Cartons of 5 kg roll up a ramp of skate wheels; this rail keeps them from sliding off one side and leads them onto the next belt. Distances in mm along the ramp, from the first post.

- Posts at 0, 600, 1,100 and 2,016, each 10 thick with a 6.6 hole. All their inner faces lie in one plane, 258 from the lane's middle.
- The rail runs from at least 50 before the first post to just past the last.
- Nothing may come within 225 of the lane's middle.
- Side load: 100 N anywhere.
- Cartons rub along it all day: no sharp edge, and no coating that wears onto them.
- 20 a year.

Round bar has no edge along its length to catch a carton, and bare stainless steel has no coating to rub off. So the rail is 20 mm bar, sawn to 2,100 mm. The saw leaves a sharp edge round each end, and the lower one faces the oncoming cartons, so both are rounded to a 3 mm radius.

The longest span, 916 mm, decides the diameter. 100 N in its middle gives 23 Nm, about 29 MPa, and a sag of 1 mm. The bar fills the space from 258 to 238 mm off the lane's middle, so it stays out of the lane.

Four blind M6 threads, 12 mm deep, face the posts. The screws come from outside, and the side that the cartons touch stays smooth. The rail stands out 60 mm before the first post and 24 mm past the last.

The part in CadQuery (millimetres):

```python
"""Near rail. X runs up the ramp, with the first post at x = -300; the threads face +Z, away from the lane."""

import math
import cadquery as cq

PITCH = {3: 0.5, 4: 0.7, 5: 0.8, 6: 1, 8: 1.25, 10: 1.5, 12: 1.75, 16: 2, 20: 2.5}
TAP_DRILL = {3: 2.5, 4: 3.3, 5: 4.2, 6: 5, 8: 6.8, 10: 8.5, 12: 10.2, 16: 14, 20: 17.5}

SIDE_BELT_X = 916
POST_X = (-480, -120, 120, 480)
RAMP_START = (183, 756)
RAMP_SLOPE = 6.5
AXLES = 18
AXLE_PITCH = 100
RAIL_POSTS = (-800, -300, 300, 800)
RAIL_Z = 65
RAIL_D = 20
RAIL_END_R = 3  # takes the saw's sharp edge off both ends; the lower one faces the oncoming cartons
SLOPE = math.radians(RAMP_SLOPE)
RAIL_X = RAMP_START[0] - (AXLES - 1) * AXLE_PITCH / 2 * math.cos(SLOPE) - RAIL_Z * math.sin(SLOPE)
RAIL_TIE = (SIDE_BELT_X + POST_X[2] - RAIL_X) / math.cos(SLOPE)  # where the rail meets the last post
NEAR_RAIL = (-360, 1740)


def tapped(wp, m, depth):
    """Blind threads under the workplane; the tap drill runs two pitches deeper."""
    return wp.cboreHole(TAP_DRILL[m], m, depth, depth + 2 * PITCH[m])


ends = NEAR_RAIL

rail = (
    cq.Workplane("YZ", origin=(ends[0], 0, 0))
    .circle(RAIL_D / 2)
    .extrude(ends[1] - ends[0])
    .edges("%CIRCLE")
    .fillet(RAIL_END_R)
)
spots = [(x, 0) for x in (*RAIL_POSTS, RAIL_TIE) if ends[0] < x < ends[1]]
rail = tapped(
    rail.copyWorkplane(cq.Workplane("XY", origin=(0, 0, RAIL_D / 2))).pushPoints(spots), 6, 12
)

result = rail
```
